- Shelf that carries a truck's steering tiller. Someone may lean on the grips with 500 N, 538 above its top.
- Datum: tiller axis; x across, y toward the mast.
- Support: two gussets, 15 thick, centred at x ±220.5, from y 20 to the bulkhead at y 157. M8 threads at y 45 and 135.
- Tiller column on top: Ø30 shaft through, four M6 screws on a Ø72 circle at 45°.
- Below: an angle sensor with M4 screws at (±22, −52), and two Ø12 stop pins at (±38, −14), each loaded with up to 5 kN.
- Four Ø16 deck posts stand at (±110, 37 and 115).
- Two Ø11 power cables rise near (−55, 100) and (−10, 89).
- The front cover's screws, M5, arrive level at x ±210, y −128.
- 200 a year.

A sideways lean is the worst case: 500 N × 538 mm = 269 N m, half of it to each side of the column. Through the shaft hole and cable opening 133 mm of width remain. At 12 thick that gives about 42 MPa, so S235 is ample.

The thickness also serves the details. The stop pins press into 12 mm of reamed hole, column and sensor screw straight into the plate, and the cover's M5 threads fit into its front edge with 3.5 mm of steel above and below. So one flat plate replaces a frame with brackets.

It is 456 wide, to the gussets' outer faces, and stops 1 short of the bulkhead. At the front only two ears reach the cover; between them the edge lies 80 ahead of the axis. The cables get an opening of 160 x 67 with rounded corners.

Laser cutting makes the outline. Tapping, reaming and the deck posts' welds follow, then powder coat.

CAD program (FreeCAD, mm):

```python
"""Tiller bridge. Its y counts from the truck's origin, so the tiller axis stands at y = -805 (DRIVE_Y); the underside lies on z = 0."""

import math
import FreeCAD as App
import Part
from FreeCAD import Vector

PITCH = {3: 0.5, 4: 0.7, 5: 0.8, 6: 1, 8: 1.25, 10: 1.5, 12: 1.75, 16: 2}  # ISO 261 coarse
TAP_DRILL = {3: 2.5, 4: 3.3, 5: 4.2, 6: 5, 8: 6.8, 10: 8.5, 12: 10.2, 16: 14}
CLEAR = {3: 3.4, 4: 4.5, 5: 5.5, 6: 6.6, 8: 9, 10: 11, 12: 13.5, 16: 17.5}  # ISO 273 medium


def ring(r, count, start=0):
    return [(r * math.cos(math.radians(start + 360 * k / count)), r * math.sin(math.radians(start + 360 * k / count))) for k in range(count)]


def grid(us, vs):
    return [(u, v) for u in us for v in vs]


def pm(v):
    return (-v, v)


FRONT_WALL = -628
FRONT_WALL_T = 20
BAY_FRONT = FRONT_WALL - FRONT_WALL_T
DRIVE_Y = -805
GUSSET_X, GUSSET_T, GUSSET_SCREWS = 213, 15, (-670, -760)
BRIDGE_Z, BRIDGE_T = 692, 12
COVER_SCREW = (210, BRIDGE_Z + BRIDGE_T / 2)
BRIDGE_EAR = -933.45
COLUMN_HOLES = ring(36, 4, 45)
YAW_STOP_SEAT = 11.98
YAW_STOPS = grid(pm(38), [DRIVE_Y - 14])
YAW_SENSOR_HOLES = [(-22, -52), (22, -52)]


def sin(a):
    return math.sin(math.radians(a))


def tan(a):
    return math.tan(math.radians(a))


def both(*half):
    """A symmetric outline from its right half."""
    return [*half, *[(-p[0], *p[1:]) for p in reversed(half) if p[0]]]


def outline(*points):
    """A face through corners (u, v), or (u, v, radius) where the corner is rounded."""
    corners = []
    for k, p in enumerate(points):
        here = Vector(p[0], p[1], 0)
        if len(p) < 3 or not p[2]:
            corners.append([here])
            continue
        a, b = ((Vector(q[0], q[1], 0) - here).normalize() for q in (points[k - 1], points[(k + 1) % len(points)]))
        half = math.degrees(a.getAngle(b)) / 2
        corners.append([here + a * (p[2] / tan(half)), here + (a + b).normalize() * (p[2] / sin(half) - p[2]), here + b * (p[2] / tan(half))])
    edges = []
    for this, after in zip(corners, corners[1:] + corners[:1]):
        if len(this) == 3:
            edges.append(Part.Arc(*this).toShape())
        edges.append(Part.LineSegment(this[-1], after[0]).toShape())
    return Part.Face(Part.Wire(edges))


def rect(u0, u1, v0, v1, r=0):
    return outline((u0, v0, r), (u1, v0, r), (u1, v1, r), (u0, v1, r))


def holes(d, points):
    return [Part.makeCylinder(d / 2, BRIDGE_T, Vector(x, y, 0)) for x, y in points]


def tap(d, depth, points, way=(0, 0, -1)):
    """Blind threads, with the core hole three pitches deeper and the drill's point."""
    core, deep = TAP_DRILL[d] / 2, depth + 3 * PITCH[d]
    way = Vector(*way)
    tools = []
    for p in points:
        at = Vector(*p)
        tools.append(Part.makeCylinder(d / 2, depth, at, way))
        tools.append(Part.makeCylinder(core, deep, at, way))
        tools.append(Part.makeCone(core, 0, core / tan(59), at + way * deep, way))
    return tools


half = GUSSET_X + GUSSET_T
bridge = outline(*both((half, BAY_FRONT - 1), (half, BRIDGE_EAR + 1.5), (192, BRIDGE_EAR - 1.1), (170, -885, 20))).extrude(Vector(0, 0, BRIDGE_T))

cuts = holes(36, [(0, DRIVE_Y)])
cuts += holes(6, [(x, DRIVE_Y + y) for x, y in COLUMN_HOLES])
cuts += holes(4, [(x, DRIVE_Y + y) for x, y in YAW_SENSOR_HOLES])
cuts += holes(YAW_STOP_SEAT, YAW_STOPS)
cuts += holes(CLEAR[8], grid(pm(GUSSET_X + GUSSET_T / 2), GUSSET_SCREWS))
cuts.append(rect(-80, 80, -735, -668, 15).extrude(Vector(0, 0, BRIDGE_T)))  # cable way
cuts += tap(5, 13, [(x, BRIDGE_EAR - 1, BRIDGE_T / 2) for x in pm(COVER_SCREW[0])], (0, 1, 0))

result = bridge.cut(cuts)
Part.show(result)
```
